- Keeps a metal foil stretched and sets its distance from an electrode disc, inside a welded pressure capsule.
- Datum: the foil's upper face.
- Foil: nickel alloy 625, welded on while taut by a seam at 41 mm diameter, free over 40 mm diameter, trimmed to the capsule's 52 mm. It pulls inward with 30 N/mm.
- Electrode disc: 46.9 mm across, with a 0.4 mm chamfer at its seat. Its 36 mm nose stands 2.85 mm below the seat and must face the foil across 0.15 mm.
- Above the disc's seat come 8.4 mm of disc, thrust ring and springs, then a cover with a spigot 46.9 mm across and 4 mm long under a 52 mm flange, which is welded on.
- The springs press the disc down with 270 N.
- Vacuum to 310 kPa absolute, clean dry gas, 45 °C.
- One per capsule, 1,000 a year.

The gap is the difference of two heights: a 3 mm shoulder less the disc's 2.85 mm nose gives 0.15 mm. One ring therefore carries both the foil's seat and the disc's shoulder, and the foil's seat is lapped until the height is right.

Nickel alloy 625 matches the foil, so they weld together and grow alike with heat. The ring is turned from hollow bar, which wastes less than solid, and stress relieved so that it stays round.

Below the shoulder the section is 6 x 3 mm. The foil's pull makes a hoop force of 30 x 20.5 = 615 N, or 34 MPa if that section carried it alone. Above, the bore opens to 47 mm, a 0.1 mm fit for disc and spigot, and leaves a 2.5 mm wall.

The height is 15.4 mm: 3 for the shoulder, 8.4 for the stack and 4 for the spigot. A 0.4 mm chamfer at the mouth leads the disc in.

The model, in CadQuery:

```python
"""Tension ring."""

import cadquery as cq

CAPSULE_D = 52
FREE_D = 40
FOIL_T = 0.15
RING_BORE, SHOULDER, LEAD_IN = 47, 3, 0.4  # the chamfers of disc, ring and spigot clear the turned corners of R0.2
DISC_T = 4
THRUST_T = 1
WAVE_T = 0.6
WAVE_H = 2.2
WAVES = 3  # nested, they seat the disc with 270 N; at 310 kPa the foil pushes with 155 N
SPIGOT_H = 4
DISC_Z = FOIL_T + SHOULDER
THRUST_Z = DISC_Z + DISC_T
COVER_Z = THRUST_Z + THRUST_T + WAVE_H + (WAVES - 1) * WAVE_T
RING_H = COVER_Z + SPIGOT_H - FOIL_T


def turned(*profile):
    """Body of revolution from its (diameter, z) corners."""
    return (
        cq.Workplane("XZ")
        .polyline([(d / 2, z) for d, z in profile])
        .close()
        .revolve(360, (0, 0), (0, 1))
    )


result = turned(
    (FREE_D, 0),
    (CAPSULE_D, 0),
    (CAPSULE_D, RING_H),
    (RING_BORE + 2 * LEAD_IN, RING_H),
    (RING_BORE, RING_H - LEAD_IN),
    (RING_BORE, SHOULDER),
    (FREE_D, SHOULDER),
)
```
